**Rotor shaft of a 1,500 rpm generator; 1,200 a year**

Stations x run rearward from the engine's housing face. In order:
- Drive discs and spacer: bore 70 mm, x = -39.6 to -33, centred only.
- Coupling hub: bore 70, x = -33 to 15, key 20 × 12 × 40.
- Fan: bore 75, gripping from x = 90 to 130, same key, centred at x = 105.
- Main core: bore 80, x = 265 to 440, key 22 × 14 × 140.
- Exciter rotor: bore 60, x = 525 to 580, key 18 × 11 × 45; a ring of 71 mm bore lies just ahead of it.
- Rectifier carrier: bore 54.3, x = 606 to 612.
- Ball bearing: bore 45, x = 645 to 670, kept on by a DIN 471 circlip.

Hub, fan and both cores are tight fits and need a stop along the axis.

Loads: 530 N m from hub to main core; 2,000 rpm for two minutes. The complete rotor is balanced.

Seven sets of parts have to go on, each past the seats of those fitted after it. So the shaft is thickest at an 88 mm collar between fan and main core, and steps down both ways. Core, exciter, carrier and bearing come from the rear; fan, hub and discs from the front. Hub, fan, both cores and bearing each stop against a shoulder.

It is C45, 732 mm long, turned from bar, with the seats ground. Hub and fan seats are 0.1 mm oversize for shrinking, core and exciter seats 0.08 mm. The disc pilot is 0.1 mm under, so the discs slip on. Where a ground seat meets its shoulder, a 0.3 mm relief lets the wheel run out. The two cores have square-edged bores, which would meet that relief's 0.8 mm corner radius 0.21 mm before the shoulder. So the reliefs at these two shoulders also go 0.2 mm into the face, with a 0.6 mm radius (DIN 509 F), and clear the bores' edges by 0.1 mm; a 0.8 mm radius would still touch them.

Torque is highest in stress at the hub. With 62.5 mm left under the keyway, 530,000 / (π × 62.5³ / 16) = 11 MPa. If the key took everything, its slot would see 530 / 0.035 / (20 × 7.5) = 101 MPa, which C45 bears.

All four keyways lie in line and are milled without turning the shaft.

CAD program (FreeCAD, mm):

```python
"""Shaft along z, which runs rearward from its drive end: z = x + 56."""

import FreeCAD as App
import Part
from FreeCAD import Vector
from math import radians, sin, tan

CORE_X = 265
CORE_L = 175
DISC_X = -39.6
DISC_T = 1.2
DISCS = 3
HUB_END_X = 15
SPACER_T = 3
SPACER_X = DISC_X + DISCS * DISC_T
HUB_X = SPACER_X + SPACER_T
FAN_X = 102
FAN_TAIL = 28
EXCITER_X = 525
EXCITER_L = 55
BEARING_X = 645
BEARING_BORE = 45
BEARING_W = 25
CIRCLIP_BORE = 42.5
CIRCLIP_D = 52
CIRCLIP_GROOVE_W = 1.85
SHAFT_X, HUB_SEAT_D = -56, 70
SHAFT_END_X, FAN_SEAT_D, COLLAR_D, CORE_SEAT_D, WAIST_D, EXCITER_SEAT_D, SHOULDER_D = 676, 75, 88, 80, 70, 60, 54
HUB_SHRINK = 0.1
SHRINK = 0.08
BEARING_PRESS = 0.01
PILOT_PLAY = 0.1
LEAD_IN, SHOULDER_R = (0.5, 1), 2
RELIEF_R, RELIEF_DEPTH, RELIEF_W, RELIEF_RAMP = 0.8, 0.3, 2.5, 15  # DIN 509 E
FACE_RELIEF_R, FACE_RELIEF_H, FACE_RELIEF_LEAN = 0.6, 2.1, 8  # DIN 509 F, 0.2 deep in the face
CENTRE_D, CENTRE_MOUTH_D, CENTRE_DEPTH = 4, 8.5, 7.4  # DIN 332 A
SHAFT_L, CIRCLIP_Z = SHAFT_END_X - SHAFT_X, BEARING_X + BEARING_W - SHAFT_X
HUB_KEY = ((HUB_X + HUB_END_X) / 2, HUB_SEAT_D, 20, 12, 40, 7.5)
FAN_KEY = (FAN_X + 3, FAN_SEAT_D, *HUB_KEY[2:])
CORE_KEY = (CORE_X + CORE_L / 2, CORE_SEAT_D, 22, 14, 140, 9)
EXCITER_KEY = (EXCITER_X + EXCITER_L / 2, EXCITER_SEAT_D, 18, 11, 45, 7)
KEYS = (HUB_KEY, FAN_KEY, CORE_KEY, EXCITER_KEY)


def outline(corners):
    """A face in the XZ plane through corners (r, z) or (r, z, radius)."""
    spots, stops, edges = [Vector(c[0], 0, c[1]) for c in corners], [], []
    for k, (corner, spot) in enumerate(zip(corners, spots)):
        if len(corner) == 2:
            stops.append((spot, spot))
            continue
        back, on = (spots[k - 1] - spot).normalize(), (spots[(k + 1) % len(spots)] - spot).normalize()
        half, r = back.getAngle(on) / 2, corner[2]
        stops.append((spot + back * (r / tan(half)), spot + on * (r / tan(half))))
        middle = spot + (back + on).normalize() * (r / sin(half) - r)
        edges.append(Part.Arc(stops[-1][0], middle, stops[-1][1]).toShape())
    edges += [Part.LineSegment(stops[k - 1][1], stop[0]).toShape() for k, stop in enumerate(stops)]
    return Part.Face(Part.Wire(Part.sortEdges(edges)[0]))


def turned(profile):
    """Revolves corners (r, z) or (r, z, radius) about z."""
    return outline(profile).revolve(Vector(0, 0, 0), Vector(0, 0, 1), 360)


def ring(bore, outside, t):
    return Part.makeCylinder(outside / 2, t).cut(Part.makeCylinder(bore / 2, t))


def slot(x, d, w, h, long, sunk):
    """A round-ended key slot along z, cut h high from its floor."""
    r, y, z = w / 2, d / 2 - sunk, x - SHAFT_X
    low, high = z - long / 2 + r, z + long / 2 - r
    wire = Part.Wire([
        Part.LineSegment(Vector(r, y, low), Vector(r, y, high)).toShape(),
        Part.Arc(Vector(r, y, high), Vector(0, y, high + r), Vector(-r, y, high)).toShape(),
        Part.LineSegment(Vector(-r, y, high), Vector(-r, y, low)).toShape(),
        Part.Arc(Vector(-r, y, low), Vector(0, y, low - r), Vector(r, y, low)).toShape(),
    ])
    return Part.Face(wire).extrude(Vector(0, h, 0))


SHAFT_STEPS = [(HUB_SEAT_D - PILOT_PLAY, HUB_X, True), (HUB_SEAT_D + HUB_SHRINK, HUB_END_X, True), (FAN_SEAT_D + HUB_SHRINK, FAN_X + FAN_TAIL, True),
               (COLLAR_D, CORE_X, False), (CORE_SEAT_D + SHRINK, CORE_X + CORE_L + 2, True), (WAIST_D, EXCITER_X, False),
               (EXCITER_SEAT_D + SHRINK, EXCITER_X + EXCITER_L + 2, True), (SHOULDER_D, BEARING_X, False), (BEARING_BORE + BEARING_PRESS, SHAFT_END_X, True)]


def shaft_line():
    """Corners (r, z) from the drive end to the rear: each seat has a lead-in, and a relief at its shoulder."""
    def edge(step, z, way):
        return [(step[0] / 2, z - way * LEAD_IN[1]), (step[0] / 2 - LEAD_IN[0], z)]

    def root(step, z, way):
        if not step[2]:
            return [(step[0] / 2, z, SHOULDER_R)]
        floor, ramp = step[0] / 2 - RELIEF_DEPTH, RELIEF_DEPTH / tan(radians(RELIEF_RAMP))
        corner = [(floor, z, RELIEF_R)]
        if z + SHAFT_X in (CORE_X, EXCITER_X):  # the cores' bores are square-edged
            corner = [(floor + FACE_RELIEF_H, z), (floor, z - way * FACE_RELIEF_H * tan(radians(FACE_RELIEF_LEAN)), FACE_RELIEF_R)]
        return [*corner, (floor, z + way * (RELIEF_W - ramp)), (step[0] / 2, z + way * RELIEF_W)]

    pilot, *steps = SHAFT_STEPS
    line = [*edge(pilot, 0, -1)[::-1], (pilot[0] / 2, HUB_X - SHAFT_X), (steps[0][0] / 2, HUB_X - SHAFT_X + LEAD_IN[1])]
    for a, b in zip(steps, steps[1:]):
        z = a[1] - SHAFT_X
        line += edge(a, z, 1) + root(b, z, 1) if a[0] > b[0] else (edge(b, z, -1) + root(a, z, -1))[::-1]
    return line + edge(steps[-1], SHAFT_L, 1)


pilot, mouth = CENTRE_D / 2, CENTRE_MOUTH_D / 2
centre = [(0, 0), (mouth, 0), (pilot, (mouth - pilot) / tan(radians(30))), (pilot, CENTRE_DEPTH), (0, CENTRE_DEPTH + pilot / tan(radians(59)))]
part = turned([(0, 0), *shaft_line(), (0, SHAFT_L)])
part = part.cut(ring(CIRCLIP_BORE, CIRCLIP_D, CIRCLIP_GROOVE_W).translated(Vector(0, 0, CIRCLIP_Z)))
part = part.cut(turned(centre))
part = part.cut(turned([(r, SHAFT_L - z) for r, z in centre]))
for key in KEYS:
    part = part.cut(slot(*key))

result = part
Part.show(result)
```
